Held in a painting robot's fork, this housing bends the tool and encloses its greased twist gears, with 107 N m peaks about the bend axis; 400 a year. Distances run from the point where bend and tool axes cross: on the right a reducer output at 52 mm with a 54 mm spigot, six M6 threads on a 38 mm circle and a 6 mm dowel; on the left a 45 × 58 × 7 bearing from 68 to 75 mm; fork faces at 56 and 77 mm. Ahead, a gear cover joins at 62 mm by six M4 screws and two 4 mm dowels on a 96 mm circle, over an 85 mm ring gear at 48 to 60 mm and a 55 × 65 × 5 seal behind it; the pinion lies 50 mm to the left, where mitre gears meet it, in a 32 mm eccentric sleeve centred 0.4 mm higher, and hoses need 50 mm through the middle. From the hoses' side a 50 mm cap, whose 55 mm rim seats at 26 mm on the left, is pressed in and shuts the mitre gears' room. At the bend axis's zero a 4 mm gauge pin comes through the right fork face, 51 mm ahead.

The housing is two gear rooms at right angles, an ear on one side and a bearing boss on the other, with hoses between. It hangs at the end of the arm, so it should be light. I cast it in A356 in sand with two cores and mill the seats.

The ear is 12 mm thick. Six M6 screws at 12 kN hold it by friction: 6 × 12 kN × 0.15 × 19 mm = 205 N m, against 107. They are reached from inside through the opposite boss, whose bores narrow from 58 to 50 mm and so let a 49 mm cutter through to face their seat. On it lies a 3 mm steel ring, 48 mm across, since bare heads would press the A356 with 12 kN / 44.3 mm² = 271 MPa, past its yield.

The ring gear's room is 88 mm in bore, with a 9 mm wall that takes the M4 threads. The pinion's seat runs on into the cover, so both halves are lined up and reamed together for the dowels. They stay a pair.

CAD program (CadQuery, mm):

```python
"""Wrist body."""

import math
import cadquery as cq

CENTRE = (0, 0)
LEAD_IN = 0.5
HOUSING_FIT = -0.02
DOWEL_PLAY = 0.02  # a hole that a dowel slides in is reamed so much over size
PITCH = {3: 0.5, 4: 0.7, 5: 0.8, 6: 1, 8: 1.25, 10: 1.5, 12: 1.75, 16: 2, 20: 1.5, 25: 1.5}
CLEARANCE = {3: 3.4, 4: 4.5, 5: 5.5, 6: 6.6, 8: 9, 10: 11, 12: 13.5, 16: 18}
DRILL_POINT = 140


def polar(radius, angle, about=CENTRE):
    return about[0] + radius * math.cos(math.radians(angle)), about[1] + radius * math.sin(math.radians(angle))


def circle_of(count, pcd, start=0, about=CENTRE):
    return [polar(pcd / 2, start + 360 * k / count, about) for k in range(count)]


BEND_OUTPUT_D = 54
BEND_OUTPUT_PCD = 38
PINION_TEETH = 17
RING_TEETH = 83
TWIST_MODULE = 1
PINION_Y = TWIST_MODULE * (PINION_TEETH + RING_TEETH) / 2
BEND_ZERO = (51, 0)
WRIST_R = 53
WRIST_REAR = 38
WRIST_FACE = 62
EAR_SEAT, EAR_INNER, BOSS_R, BOSS_INNER, BOSS_FACE = -52, -40, 35, 24.5, 75
EAR_SCREWS, EAR_DOWEL = circle_of(6, BEND_OUTPUT_PCD, 30), (-BEND_OUTPUT_PCD / 2, 0)
PINION = (PINION_Y, 0)
PINION_BOSS_R = 22
ECCENTRIC_D = 32
THROW = 0.4
ECCENTRIC_AT = (PINION_Y, THROW)
NOSE_SCREWS, NOSE_DOWELS = circle_of(6, 96, 30), circle_of(2, 96, 60)
EAR_BEARING = (45, 58, 7)
PINION_BEARING_X = 31
REAR_SEAL = (55, 65, 5)


def spun(axis, at, profile):
    """A profile of (radius, level), revolved about an axis along X or Y."""
    if axis == "X":
        frame = cq.Plane(origin=(0, at[0], at[1]), xDir=(0, 0, -1), normal=(0, -1, 0))
    else:
        frame = cq.Plane(origin=(at[0], 0, at[1]), xDir=(0, 0, -1), normal=(1, 0, 0))
    return cq.Workplane(frame).polyline(profile).close().revolve(360, (0, 0), (0, 1))


def rod(axis, at, d, start, end):
    return spun(axis, at, [(0, start), (d / 2, start), (d / 2, end), (0, end)])


def blend(piece, solid, radius):
    """Adds a body to the piece, with a fillet where the two meet."""
    before = cq.Compound.makeCompound(piece.edges().vals() + solid.edges().vals())

    def is_new(edge):
        return cq.Vertex.makeVertex(*edge.positionAt(0.5).toTuple()).distance(before) > 1e-3

    return piece.union(solid).edges().filter(is_new).fillet(radius)


def bored(side, spots, wall, top):
    """Cutters with a wall of (radius, depth), sunk from one side."""
    sign = float(side[0] + "1")
    profile = [(radius, top - sign * down) for radius, down in [(0, 0), *wall]]
    return cq.Workplane().newObject([spun(side[1], at, profile).val() for at in spots])


def recess(side, at, d, top, floor):
    return rod(side[1], at, d, *sorted((top, floor)))


def seat(side, at, d, top, floor):
    """A bore with a lead-in chamfer: H7, but N7 where HOUSING_FIT makes it a press fit for a bearing."""
    r, depth = d / 2, abs(top - floor)
    return bored(side, [at], [(r + LEAD_IN, 0), (r, LEAD_IN), (r, depth), (0, depth)], top)


def point_length(d):
    return d / 2 / math.tan(math.radians(DRILL_POINT / 2))


def drilled(side, spots, d, top, floor):
    depth = abs(top - floor)
    return bored(side, spots, [(d / 2, 0), (d / 2, depth), (0, depth + point_length(d))], top)


def reamed(side, spots, d, top, floor):
    core, deep = round(d - 0.1, 1), abs(top - floor) + 1
    return bored(side, spots, [(d / 2, 0), (d / 2, deep), (0, deep + point_length(core))], top)


def tapped(side, spots, m, top, floor):
    depth = abs(top - floor)
    core, deep = round(m - PITCH[m], 1), depth + 2 * PITCH[m]
    wall = [(m / 2, 0), (m / 2, depth), (core / 2, depth), (core / 2, deep), (0, deep + point_length(core))]
    return bored(side, spots, wall, top)


GEAR_ROOM, MITRE_ROOM, TAIL_CAP_D, TAIL_CAP_SEAT = 46, 29.5, 50, 26  # floors of the two gear rooms, and the cap in the second
BEARING_SHIM = 0.5
END_PLAY = 0.02


def gear_case():
    """The ring gear's circle and the pinion's, joined by their tangents."""
    lean = math.degrees(math.acos((WRIST_R - PINION_BOSS_R) / PINION_Y))
    a, b, c, d = polar(WRIST_R, lean), polar(WRIST_R, -lean), polar(PINION_BOSS_R, -lean, PINION), polar(PINION_BOSS_R, lean, PINION)
    return (
        cq.Workplane("YZ", origin=(WRIST_REAR, 0, 0))
        .moveTo(*a)
        .threePointArc((-WRIST_R, 0), b)
        .lineTo(*c)
        .threePointArc((PINION_Y + PINION_BOSS_R, 0), d)
        .close()
        .extrude(WRIST_FACE - WRIST_REAR)
        .faces("<X").edges().fillet(4)
    )


def wrist_body_casting():
    boss = rod("Y", CENTRE, 2 * BOSS_R, BOSS_INNER, BOSS_FACE).faces("<Y").edges().fillet(4)
    web = (
        cq.Workplane("XZ", origin=(0, 30, 0))
        .polyline([(0, -28), (46, -20), (46, 20), (0, 28)])
        .close()
        .extrude(-41)
        .edges("|Y").fillet(5)
        .faces("<Y or >Y").edges().fillet(4)
    )
    ear = rod("Y", CENTRE, 68, EAR_SEAT - 2, EAR_INNER + 2).faces(">Y").edges().fillet(3)
    ear_arm = (
        cq.Workplane("XY")
        .box(48, EAR_INNER + 1 + 60, 62, centered=(False, False, True))
        .translate((0, -60, 0))
        .intersect(rod("X", CENTRE, 2 * WRIST_R - 2, 0, 50))
    )
    return blend(gear_case().union(boss), web, 1).union(ear).union(ear_arm)


result = (
    wrist_body_casting()
    # ring gear room, rear seal seat and hose passage
    .cut(recess("+X", CENTRE, TWIST_MODULE * (RING_TEETH + 2) + 3, WRIST_FACE, GEAR_ROOM))
    .cut(seat("+X", CENTRE, REAR_SEAL[1], GEAR_ROOM, GEAR_ROOM - REAR_SEAL[2]))
    .cut(recess("+X", CENTRE, REAR_SEAL[0] + 2, GEAR_ROOM - REAR_SEAL[2], WRIST_REAR - 1))
    # eccentric sleeve seat and pinion shaft way
    .cut(seat("+X", ECCENTRIC_AT, ECCENTRIC_D, WRIST_FACE, PINION_BEARING_X - BEARING_SHIM - END_PLAY))
    .cut(recess("+X", PINION, 23, PINION_BEARING_X, 14))
    # ear bearing seat, mitre gear room and tail cap seat
    .cut(seat("+Y", CENTRE, EAR_BEARING[1] + HOUSING_FIT, BOSS_FACE, BOSS_FACE - EAR_BEARING[2]))
    .cut(recess("+Y", CENTRE, 55, BOSS_FACE - EAR_BEARING[2], MITRE_ROOM))
    .cut(seat("+Y", CENTRE, TAIL_CAP_D, MITRE_ROOM, BOSS_INNER - 1))
    .cut(recess("-Y", CENTRE, TAIL_CAP_D + 7, BOSS_INNER - 1, TAIL_CAP_SEAT))
    # ear screw seats and bend output pilot
    .cut(recess("+Y", CENTRE, TAIL_CAP_D - 1, EAR_INNER + 4, EAR_INNER))
    .cut(seat("-Y", CENTRE, BEND_OUTPUT_D, EAR_SEAT - 2, EAR_SEAT))
    # nose screws and dowels
    .cut(tapped("+X", NOSE_SCREWS, 4, WRIST_FACE, WRIST_FACE - 13))
    .cut(reamed("+X", NOSE_DOWELS, 4, WRIST_FACE, WRIST_FACE - 5))
    # ear screws and dowel
    .cut(drilled("-Y", EAR_SCREWS, CLEARANCE[6], EAR_SEAT, EAR_INNER + 1))
    .cut(reamed("-Y", [EAR_DOWEL], 6 + DOWEL_PLAY, EAR_SEAT, EAR_INNER + 1))
    # bend zero pin hole
    .cut(reamed("-Y", [BEND_ZERO], 4, -WRIST_R, 5 - WRIST_R))
    # driver hole and grease outlet
    .cut(tapped("-X", [PINION], 10, -BOSS_R, 11 - BOSS_R))
)
```
